- The first and fastest reduction wheel in a servo, turning at about 7,000 rpm in grease.
- Datum: the flat metal deck under it, z = 0.
- The motor's pinion is 8.4 mm away: 11 teeth, module 0.3, 20°, shift +0.4, from z = 0 to 1.5. The wheel is to turn 45/11 slower.
- It turns a second pinion on its own axis, which runs on a fixed pin. That pinion's lower end is toothed (11 teeth, module 0.3, 20°, shift +0.4) and turned down to 3.6 mm for the lowest 1.2 mm. Torque here is 0.07 N m at stall.
- The pair rests on the deck under its own weight and any thrust.
- Above, another wheel passes at z = 1.55. A fixed 6 mm post stands 10.5 mm away.
- 3,000 a year. Low inertia matters.

At this speed drag matters more than strength: the teeth see only 0.07 N m / 6.75 mm, about 10 N. One millimetre of tooth width is therefore enough, in 7075-T6 for low inertia.

There are 45 teeth, with a shift of -0.4 to suit the pinion, and 13.86 mm over the tips. That clears the post by about 0.57 mm.

A full face rubbing on the deck would drag at a large radius. Instead a hub of 4.6 mm stands 0.2 mm proud and carries the thrust, at a third of the rim's radius. The whole wheel is 1.2 mm high and passes 0.35 mm under its neighbour.

The toothed hole in the middle takes the second pinion's end with a 0.015 mm press, and its teeth carry the torque. The wheel is turned from the hub side, broached, hobbed on that hole so the teeth run true to it, and pressed onto the pinion. Only then is the pair hard anodised, with the pinion's bore plugged: the press is for bare metal, and a coat in the hole alone would add about 0.03 mm to it.

The model, in build123d:

```python
"""First wheel."""

import math
from typing import NamedTuple
from build123d import *

class Stage(NamedTuple):
    module: float
    pinion: int
    wheel: int
    width: float
    pressure_angle: float
    shift: float  # in modules: plus on the pinion, minus on the wheel

    @property
    def centres(self):
        return self.module * (self.pinion + self.wheel) / 2

    @property
    def ratio(self):
        return self.wheel / self.pinion


STAGE_1 = Stage(0.3, 11, 45, 1, 20, 0.4)
STAGE_2 = Stage(0.3, 11, 45, 1.8, 20, 0.4)
PINION_THINNING, WHEEL_THINNING = 0.03, 0.05  # as hobbed; the hard coat takes 0.055 between two coated gears, but about 0.03 against the motor's bare brass pinion, which leaves 0.05 of backlash
TOOTH_CHAMFER = 0.1
SEAT_PRESS = 0.015  # on bare metal; it closes no bore by over 0.01, and the torque passes by the seat's teeth
HUB_D, HUB_H = 4.6, 0.2  # the first wheel's thrust face on the deck
FIRST_WHEEL_H = HUB_H + STAGE_1.width
CUP_BORE = 8.4


def tip_d(module, count, shift):
    return module * (count + 2 + 2 * shift)


def wheel_d(stage):
    return tip_d(stage.module, stage.wheel, -stage.shift)


def seat_d(stage):
    """A pinion's teeth are turned down to this where they are pressed into a wheel."""
    return stage.module * (stage.pinion + 1)


def socket_bore(stage):
    """The stock drill that just clears the roots of a pinion's teeth."""
    return round(stage.module * (stage.pinion + 2 * stage.shift - 2), 1)


def tooth_gaps(module, count, pressure_angle, shift, thinning):
    """The spaces between involute teeth. One tooth stands on +X."""
    outer = tip_d(module, count, shift) / 2 + 0.01
    inner = tip_d(module, count, shift) / 2 - 2.25 * module
    pressure = math.radians(pressure_angle)
    base = module * count / 2 * math.cos(pressure)

    def flank(radius, side):
        roll = math.acos(min(base / radius, 1))
        half_tooth = (math.pi / 2 + 2 * shift * math.tan(pressure) - thinning / module) / count + math.tan(pressure) - pressure - math.tan(roll) + roll
        turn = side * (math.pi / count - half_tooth)
        return radius * math.cos(turn), radius * math.sin(turn)

    start = max(base, inner)
    radii = [start + (outer - start) * (k / 4) ** 1.5 for k in range(5)]
    with BuildSketch() as gap:
        with BuildLine():
            ThreePointArc(flank(inner, -1), (inner, 0), flank(inner, 1))
            ThreePointArc(flank(outer, -1), (outer + module / 4, 0), flank(outer, 1))
            for side in (1, -1):
                Spline(*[flank(radius, side) for radius in radii])
                if inner < base:
                    Line(flank(inner, side), flank(base, side))
        make_face()
    with BuildSketch() as gaps:
        with PolarLocations(0, count, start_angle=180 / count):
            add(gap.sketch)
    return gaps.sketch


def pinion_gaps(stage):
    return tooth_gaps(stage.module, stage.pinion, stage.pressure_angle, stage.shift, PINION_THINNING)


def wheel_gaps(stage):
    return tooth_gaps(stage.module, stage.wheel, stage.pressure_angle, -stage.shift, WHEEL_THINNING)


def socket_outline(stage):
    """The toothed hole that a pinion's seat is pressed into."""
    with BuildSketch() as socket:
        Circle((seat_d(stage) - SEAT_PRESS) / 2)
        add(pinion_gaps(stage), mode=Mode.SUBTRACT)
        Circle(socket_bore(stage) / 2)
    return socket.sketch


def half_section(*points):
    """A turned piece's section, from (diameter, height) points."""
    with BuildSketch(Plane.XZ) as section:
        Polygon(*[(d / 2, z) for d, z in points], align=None)
    return section.sketch


def rim(d, z0, z1, edge=TOOTH_CHAMFER):
    """Section points of a diameter with both its edges broken."""
    return [(d - 2 * edge, z0), (d, z0 + edge), (d, z1 - edge), (d - 2 * edge, z1)]


def bore_profile(d, height, edge=TOOTH_CHAMFER):
    return [(d + 2 * edge, height), (d, height - edge), (d, edge), (d + 2 * edge, 0)]


FIRST_WHEEL_PROFILE = [(HUB_D, 0), (HUB_D, HUB_H), *rim(wheel_d(STAGE_1), HUB_H, FIRST_WHEEL_H)[:2], (wheel_d(STAGE_1), FIRST_WHEEL_H)]
stage = STAGE_1
profile = FIRST_WHEEL_PROFILE
seated_stage = STAGE_2
hub = HUB_H
cup = 0

height = profile[-1][1]
inside = [(0, cup), (CUP_BORE, cup), *bore_profile(CUP_BORE, cup)[2:]] if cup else [(0, 0)]
with BuildPart() as gear:
    revolve(half_section(*profile, (0, height), *inside), Axis.Z)
    extrude(wheel_gaps(stage), amount=hub + stage.width, mode=Mode.SUBTRACT)
    extrude(socket_outline(seated_stage), amount=height, mode=Mode.SUBTRACT)

result = gear.part
```
